Under a bench robot's base is a 96 mm round opening for reaching the cables. Its cover sits in a recess 121 mm across and 5 mm deep, with four M4 threads on a 108 mm circle at 45°. The base stands flat on the bench, so nothing may come below the recess's rim. The cover also carries an upright cable bracket on its inner face, fixed by two M4 screws 11 mm behind the centre and 11 mm to each side; the bracket takes the pull and twist of the ten leads that enter the turning arm. Make 120 a year, for dry rooms.

The plate closes a hole and anchors the cables, so it should be stiff enough not to drum when the leads twist, yet thin enough to hide its screws. Laser-cut 2 mm S235, zinc plated, does both cheaply.

Seated in the 5 mm recess, it leaves 3 mm to the bench. A button-head M4 is 2.2 mm high, so the heads clear the bench by 0.8 mm and no countersinks are needed. The disc is 120 mm across, with 0.5 mm of play all round.

All six holes are plain 4.5 mm clearance holes. The bracket's screws come from below into nuts, since 2 mm of steel is too little thread for M4. Bracket and cables can be put together on the plate before it goes in.

The part in build123d (millimetres):

```python
"""Bottom plate."""

import math
from build123d import *

CLEAR = {3: 3.4, 4: 4.5, 5: 5.5, 6: 6.6, 8: 9.0}
HATCH = 96
HATCH_PLATE = 120
HATCH_THICK = 2
BRACKET_HOLES = [(-11, -11), (-11, 11)]


def circle_of(diameter, count, start=0, centre=(0, 0)):
    """The places of a bolt circle."""
    turns = [math.radians(start + 360 * k / count) for k in range(count)]
    return [(centre[0] + diameter / 2 * math.cos(t), centre[1] + diameter / 2 * math.sin(t)) for t in turns]


def rod(d, z0, z1, at=(0, 0)):
    return Solid.make_cylinder(d / 2, abs(z1 - z0), Plane((*at, min(z0, z1))))


def cut_at(place, spots, tool):
    """Takes the tool out of the part at each spot of a face; the face's Z points out of the metal."""
    add([place * Pos(*spot) * tool for spot in spots], mode=Mode.SUBTRACT)


def drilled(place, spots, d, depth, above=0.0):
    cut_at(place, spots, rod(d, -depth, above))


def near(z, at=(0, 0)):
    return Pos(*at, z)


HATCH_SCREWS = circle_of((HATCH + HATCH_PLATE) / 2, 4, 45)
face = Face(Wire.make_circle(HATCH_PLATE / 2))
thickness = HATCH_THICK
holes = [(HATCH_SCREWS + BRACKET_HOLES, CLEAR[4])]

with BuildPart() as piece:
    extrude(face, thickness)
    for spots, d in holes:
        drilled(near(thickness), spots, d, thickness)

result = piece.part
```
